A building set has a small light block and a small sound block with the same housing. This is its rear half. Datum: the middle of the seam, z = 0, with the rear toward -z.

- Room: x ±10, y ±10, down to z = -10, on a 10 mm grid.
- The front half brings four round pins, 1.6 mm across and 2.8 long, at x ±8.1, y ±8.1. The halves must stay together in a child's hands, without screws or glue.
- Circuit board: 1 mm thick, between z = -1 and 0, 16.8 mm square with its corners cut back to 6.15 mm from the middle lines. The front presses on it 5.3 to 6.7 mm from the middle of each side.
- A lead socket under the board, 9.9 x 5.75 mm, is centred at y = 5.4. Its plug goes in from behind and ends at z = -10.8.
- Neighbouring blocks have sockets 6.4 mm clear and 8.2 deep, at (-5, 10, -5) and (5, -10, -5).
- 40,000 a year.

No screws and no glue leaves a press fit, and four round holes would need very exact moulding. I make them hexagonal, 1.52 mm across flats. The 1.6 mm pins crush the six flats a little and hold, even if the sizes wander. Each hole sits in a round corner post. Left solid below the holes, from z = -3 down, the posts would be about 3.7 mm thick, nearly three times the walls, and the clear corners would show sink marks or voids. So I core each post from behind with a round hole 2 mm across, from z = -10 to z = -4.3; that leaves about 0.9 mm around it and 1.3 mm under the pin's hole. Where ribs run into the posts, a little over 2 mm stays, and a faint sink mark may still show there.

The part is a clear ABS cup with 1.3 mm walls. Eight ribs, two on each wall, end at z = -1, exactly opposite the places where the front presses. The board is clamped near its corners when the halves close, and needs no fixing of its own.

A window in the rear, 10.5 x 6.3 mm, leaves about 0.3 mm around the plug. The plug's lip stands 0.8 mm out of it, so fingers can pull it.

Two studs, 6.48 mm square and 8 mm long, stand on opposite sides and off the middle, so the block fits between two neighbours. They are hollow to avoid sink marks, and slides in the mould form them.

The part in build123d (millimetres):

```python
"""Module back."""

import math
from build123d import *

X, Y, Z = Vector(1, 0, 0), Vector(0, 1, 0), Vector(0, 0, 1)
QUARTERS = [(1, 1), (-1, 1), (-1, -1), (1, -1)]
DRAFT = 0.55  # degrees, in sockets, on studs and inside cases
GRID = 10
BLOCK_WALL = 1.8
EDGE_R = 0.5
SOCKET = GRID - 2 * BLOCK_WALL  # clear width of a neighbour's socket, between its wall and the ribs that grip a stud
WINDOW_DEPTH = BLOCK_WALL + 0.1  # default depth of a stud's hollow under the face; both studs here stop at the face instead
GRIP = 0.08  # of a push fit, taken up by ribs or flats: twice the 0.02 + 0.02 to which the moulds are tuned there
STUD = SOCKET + GRIP
STUD_L = 8
STUD_R = 0.6
STUD_BORE = 3.8
LEAD_IN = 0.3


def drafted(outline, amount, taper):
    """A sketch extruded by amount; it narrows by taper degrees a side as it goes."""
    plane = outline.workplanes[0]
    with BuildPart() as prism:
        extrude(outline.sketch, amount=amount, dir=plane.z_dir)
        if taper:
            walls = [face for face in prism.faces() if abs(face.normal_at().dot(plane.z_dir)) < 0.5]
            draft(walls, Plane(plane.origin, z_dir=plane.z_dir * math.copysign(1, amount)), taper)
    return prism.part


def face_plane(cell, way):
    """The face of a grid cell that looks along way."""
    return Plane(cell + way * GRID / 2, x_dir=Y if abs(way.X) > 0.5 else X, z_dir=way)


def stud(cell, way, length=STUD_L, lead=LEAD_IN):
    """A square stud on a cell's face, with its lead-in."""
    with BuildPart() as peg:
        with BuildSketch(face_plane(cell, way), mode=Mode.PRIVATE) as outline:
            RectangleRounded(STUD, STUD, STUD_R)
        add(drafted(outline, length, DRAFT))
        chamfer(peg.faces().sort_by(Axis(cell, way))[-1].edges(), lead)
    return peg.part


def stud_bore(cell, way, depth=WINDOW_DEPTH):
    """The hollow of a stud, down to depth under the cell's face."""
    with BuildPart() as bore:
        with BuildSketch(face_plane(cell, way).offset(STUD_L), mode=Mode.PRIVATE) as outline:
            Rectangle(STUD_BORE, STUD_BORE)
        add(drafted(outline, -STUD_L - depth, DRAFT))
    return bore.part


def cell_at(i, j, k=0):
    return Vector(i, j, k) * GRID / 2


def rod(d, z0, z1, at=(0, 0), taper=0):
    """A round post or core pin, d across at z0; with draft it narrows toward z1."""
    with BuildPart() as post:
        with BuildSketch(Plane.XY.offset(z0), mode=Mode.PRIVATE) as outline:
            with Locations(tuple(at)[:2]):
                Circle(d / 2)
        add(drafted(outline, z1 - z0, taper))
    return post.part


def bar(x0, x1, y0, y1, z0, z1, taper=0, radius=0):
    """A rib, pad or pocket, to size at z0; with draft it narrows toward z1."""
    with BuildPart() as rib:
        with BuildSketch(Plane.XY.offset(z0), mode=Mode.PRIVATE) as outline:
            with Locations(((x0 + x1) / 2, (y0 + y1) / 2)):
                Rectangle(abs(x1 - x0), abs(y1 - y0))
            if radius:
                fillet(outline.vertices(), radius)
        add(drafted(outline, z1 - z0, taper))
    return rib.part


def hexagon(flats, z0, z1, at=(0, 0), lead=LEAD_IN):
    """A six-sided hole with a lead-in at z0: a round pin that is pushed in crushes its flats."""
    with BuildPart() as hole:
        with BuildSketch(Plane.XY.offset(z0)):
            with Locations(at):
                RegularPolygon(flats / 2, 6, major_radius=False)
        extrude(amount=z1 - z0)
        add(rod(flats + 2 * lead, z0, z0 + math.copysign(lead + 0.1, z1 - z0), at, 45))
    return hole.part


MODULE_STUDS = [(cell_at(-1, 1, -1), Y), (cell_at(1, -1, -1), -Y)]
MODULE_WALL, MODULE_POST, MODULE_PIN = 1.3, 8.1, 1.6
MODULE_RIB = (5.3, 6.7)  # two on each wall; the board's corners lie between those of the front and the back
MODULE_BOARD_T = 1
MODULE_SOCKET = (0, 5.4)


def module_cup(side):
    room = GRID - MODULE_WALL
    with BuildPart() as cup:
        add(bar(-GRID, GRID, -GRID, GRID, 0, side * GRID, DRAFT if side > 0 else 0, 0.8))
        fillet(cup.faces().sort_by(Axis((0, 0, 0), Z * side))[-1].edges(), EDGE_R)
        with BuildSketch(mode=Mode.PRIVATE) as outline:
            Rectangle(2 * room, 2 * room)
            with GridLocations(2 * MODULE_POST, 2 * MODULE_POST, 2, 2):
                Circle(1.8, mode=Mode.SUBTRACT)
        add(drafted(outline, side * room, DRAFT), mode=Mode.SUBTRACT)
        with PolarLocations(0, 4):
            add([bar(room - 1.7, room + 0.4, *[k * y for y in MODULE_RIB], side * room, min(side, 0) * MODULE_BOARD_T, DRAFT) for k in (-1, 1)])
    return cup.part


with BuildPart() as back:
    add(module_cup(-1))
    add([hexagon(MODULE_PIN - GRIP, 0, -3, (i * MODULE_POST, j * MODULE_POST)) for i, j in QUARTERS], mode=Mode.SUBTRACT)
    add([rod(2, -GRID, -3 - MODULE_WALL, (i * MODULE_POST, j * MODULE_POST), DRAFT) for i, j in QUARTERS], mode=Mode.SUBTRACT)  # these core the posts from behind, and stop a wall short of the pins' holes
    add(bar(-5.25, 5.25, MODULE_SOCKET[1] - 3.15, MODULE_SOCKET[1] + 3.15, -GRID, 2 - GRID), mode=Mode.SUBTRACT)  # the plug's lip stands out of this window
    for cell, way in MODULE_STUDS:
        add(stud(cell, way))
        add(stud_bore(cell, way, 0), mode=Mode.SUBTRACT)

result = back.part
```
